The plate that carries the tool on a guided air cylinder is yours. Use the middle of its front face as datum, x across and z up, in mm.

Behind it are two 16 mm guide rods at x = ±34, z = -3, and a 9.92 mm piston rod at x = 0, z = +2. All three have M6 threads in their ends, and M6 x 16 screws with heads 10 across and 6 high are in stock. The guides must set the plate's place; the piston rod has to find its own. Drawn in, the plate stops 2 mm from the cylinder's body.

Tools bolt flat to the front by four M6 at x = ±20, z = ±10, centred by 9 mm sleeves that enter 2.1. They are changed often.

The piston pushes with 491 N, and stops give 1,600 N. The tool adds 60 N sideways, 50 in front, and 1.67 N m about the stroke. Room is 105 wide and 50 high. Quantity: 4,000 a year, some in cold, damp docks.

Frequent tool changes wear threads, so the plate is steel, S235, milled from bright flat bar and zinc plated against damp. It measures 93 x 42 x 12 mm.

The thickness follows from the rod screws. Counterbores 6.5 mm deep sink the heads below the tool face, 3.5 mm of floor carries them, and the rods seat 2 mm deep from behind. The guide seats are 16 mm and hold the rods near their place; a setting gauge fixes their pitch while the screws are tightened. The piston rod's seat is 10.5 mm, so that rod can shift before its screw is tightened.

The tool threads run through the 9.9 mm behind the sleeve seats. A tool screw may enter the plate by 12 mm at most, or its end stands out behind and can strike the cylinder's body.

At a stop, 1,600 N at the middle against tool screws 20 mm to either side bends the plate with 800 x 20 = 16,000 N mm. Across the 11 mm counterbore 31 mm of height remains, so the stress is about 16,000 / (31 x 12² / 6) = 22 N/mm².

The part in CadQuery (millimetres):

```python
"""Yoke. The origin lies 22 mm below the middle of the front face; x runs across, y up and z forward, toward the tool."""

import cadquery as cq

PISTON_HEIGHT = 24
GUIDE_PITCH = 68
GUIDE_HEIGHT = 19
M6 = {"d": 6, "pitch": 1, "core": 5.1, "mouth": 6.6}
EDGE_BREAK = 0.3
BODY_H = 44
LARGE_SLEEVE = {"d": 9, "bore": 6.4, "length": 4, "seat": 2.1}  # centring sleeve 9 h7 in a seat 9 H7
YOKE_W, YOKE_H, YOKE_T = 93, 42, 12
YOKE_CORNER, YOKE_CHAMFER = 1.2, 0.5
YOKE_CBORE_D, YOKE_CBORE_DEPTH, YOKE_HOLE_D = 11, 6.5, 6.6
TOOL_PITCH_X, TOOL_PITCH_H = 40, 20
ROD_SEAT_DEPTH = 2
ROD_FLOAT_D = 10.5  # the piston rod finds its own place before its screw is tightened
GUIDE_D = 16
MID_HEIGHT = BODY_H / 2
SIDES = (-1, 1)
FRONT = cq.Workplane("XY")
SLEEVE_FLOOR = cq.Workplane("XY", origin=(0, 0, -LARGE_SLEEVE["seat"]))
YOKE_BACK = cq.Workplane(cq.Plane(origin=(0, 0, -YOKE_T), xDir=(-1, 0, 0), normal=(0, 0, -1)))
PISTON_AXIS = (0, PISTON_HEIGHT)
GUIDE_AXES = [(side * GUIDE_PITCH / 2, GUIDE_HEIGHT) for side in SIDES]
ROD_AXES = [GUIDE_AXES[0], PISTON_AXIS, GUIDE_AXES[1]]
TOOL_HOLES = [(across * TOOL_PITCH_X / 2, MID_HEIGHT + up * TOOL_PITCH_H / 2) for across in SIDES for up in SIDES]

# plate
yoke = (
    cq.Workplane("XY")
    .center(0, MID_HEIGHT)
    .rect(YOKE_W, YOKE_H)
    .extrude(-YOKE_T)
    .edges("|Z")
    .chamfer(YOKE_CORNER)
    .faces("|Z")
    .edges()
    .chamfer(YOKE_CHAMFER)
)

# rod screws from the front, rod seats in the back
yoke = (
    yoke.copyWorkplane(FRONT)
    .pushPoints(ROD_AXES)
    .cboreHole(YOKE_HOLE_D, YOKE_CBORE_D, YOKE_CBORE_DEPTH)
    .copyWorkplane(YOKE_BACK)
    .pushPoints(GUIDE_AXES)
    .circle(GUIDE_D / 2)
    .cutBlind(-ROD_SEAT_DEPTH)
    .copyWorkplane(YOKE_BACK)
    .pushPoints([PISTON_AXIS])
    .circle(ROD_FLOAT_D / 2)
    .cutBlind(-ROD_SEAT_DEPTH)
    .faces("<Z")
    .edges("%CIRCLE")
    .chamfer(EDGE_BREAK)
)

# tool holes: sleeve seats in front, threads with a 45 degree lead-in at both ends
yoke = (
    yoke.copyWorkplane(FRONT)
    .pushPoints(TOOL_HOLES)
    .hole(LARGE_SLEEVE["d"], LARGE_SLEEVE["seat"])
    .copyWorkplane(SLEEVE_FLOOR)
    .pushPoints(TOOL_HOLES)
    .cskHole(M6["d"], M6["mouth"], 90)
    .copyWorkplane(YOKE_BACK)
    .pushPoints(TOOL_HOLES)
    .cskHole(M6["d"], M6["mouth"], 90)
)

result = yoke
```
